Please design the lower shell of a small floor pedal; we need 2,000 a year. Datum: centre in plan, heights from the shell's underside, x to the right, y to the back.

A cover drops over it. Its side walls are 70.9 mm apart inside and close the left and right. Its flat underside, at 26.7 mm, is 66.3 mm wide between 2.3 mm inside corner radii, and its front and back edges are at y = ±31.5. Support that flat at front and back, with under 50 mm of free span. A stamp puts 250 N on each support.

Two M3 screws come down at (0, ±24), reaching 4 mm below the flat. They are undone at every battery change.

Electronics hang from the cover and are lowered in with it: a board over x -10 to 31, y -17.7 to 9, and a socket over x -35 to -15, y -20.5 to -4. Keep the space above 3 mm free for them. Four 10 mm stick-on feet go underneath at (±25, ±22.5). Expect scuffs and damp shoes.

The shell has to hold up the cover, keep two threads sound and leave the middle open. A U of 1.5 mm DC01 steel does this, with an 8 mm inward flange on its front and back walls and 45.6 mm of free span.

Each flange widens to 12 mm over a 20 mm tab around its screw, which still clears the board by 1.1 mm. With 250 N at the tab's tip, its root sees 250 x 4 / 7.5 = 133 MPa, only just under the yield of 140. How the wall shares the load needs a press test.

The sheet alone would give three turns of M3, so a collar drawn 1.3 mm down makes the thread 2.8 mm long.

The shell is 69.5 mm wide, 0.7 mm clear of each cover wall. Through the upper bends its ends draw in to 66.3 mm to miss the cover's corner radii.

It is turret punched, collars drawn and tapped flat, then bent flanges first and powder coated with both threads plugged.

CAD program (CadQuery, mm):

```python
"""Base."""

from math import cos, radians, sin
import cadquery as cq

WIDTH, DEPTH, HEIGHT = 75.5, 63, 29
COVER_T = 2.3  # 0.090 inch sheet
COVER_R = COVER_T  # inside radius of one thickness, as a tighter bend cracks
SCREW_Y = 24
SCREWS = [(0, -SCREW_Y), (0, SCREW_Y)]
SEAM, SETBACK = 0.7, 0.7
BASE_W, BASE_D, BASE_H = WIDTH - 2 * (COVER_T + SEAM), DEPTH - 2 * SETBACK, HEIGHT - COVER_T
BASE_T, BASE_R = 1.5, 0.8  # sheet and inside radius
FLANGE, FLANGE_W = 8, WIDTH - 2 * (COVER_T + COVER_R)  # the cover's flat top rests on two flanges
TAB, TAB_W, TAB_R = 12, 20, 1.5  # each flange widens for its screw
COLLAR_H = 1.3  # a collar drawn down from each flange and tapped M3
SCREW_D = 3

outer = BASE_R + BASE_T
inside = (
    cq.Workplane("XY", origin=(0, 0, BASE_T))
    .box(BASE_W, BASE_D - 2 * BASE_T, BASE_H - 2 * BASE_T, centered=(True, True, False))
    .edges("|X")
    .fillet(BASE_R)
)
base = (
    cq.Workplane("XY")
    .box(BASE_W, BASE_D, BASE_H, centered=(True, True, False))
    .edges("|X")
    .fillet(outer)
    .cut(inside)
)

# The opening between the flanges
top = cq.Workplane("XY", origin=(0, 0, BASE_H))
flanges = top.rarray(1, BASE_D, 1, 2).rect(FLANGE_W, 2 * FLANGE).extrude(-BASE_T)
tabs = top.rarray(1, BASE_D, 1, 2).rect(TAB_W, 2 * TAB).extrude(-BASE_T)
opening = (
    top.rect(BASE_W, BASE_D - 2 * outer)
    .extrude(-BASE_T)
    .cut(flanges)
    .cut(tabs)
    .edges("|Z")
    .filter(lambda e: abs(e.Center().y) < BASE_D / 2 - FLANGE + 0.1)
    .fillet(TAB_R)
)
base = base.cut(opening)

# Through each upper bend the edge draws in, clear of the cover's inside radius
sections = []
for angle in range(0, 91, 15):
    edge = (BASE_W + (FLANGE_W - BASE_W) * angle / 90) / 2
    along = (0, -sin(radians(angle)), cos(radians(angle)))
    plane = cq.Plane((edge, BASE_D / 2 - outer, BASE_H - outer), (1, 0, 0), along)
    sections.append(
        cq.Workplane(plane).center(0, BASE_R / 2).rect(outer, outer, centered=False).val()
    )
corner = cq.Workplane(obj=cq.Solid.makeLoft(sections))
for cut in (corner, corner.mirror("YZ")):
    base = base.cut(cut).cut(cut.mirror("XZ"))

collars = top.pushPoints(SCREWS).circle((SCREW_D + BASE_T) / 2).extrude(-(BASE_T + COLLAR_H))
holes = top.pushPoints(SCREWS).circle(SCREW_D / 2).extrude(-(BASE_T + COLLAR_H))
base = base.union(collars).cut(holes)

result = base
```
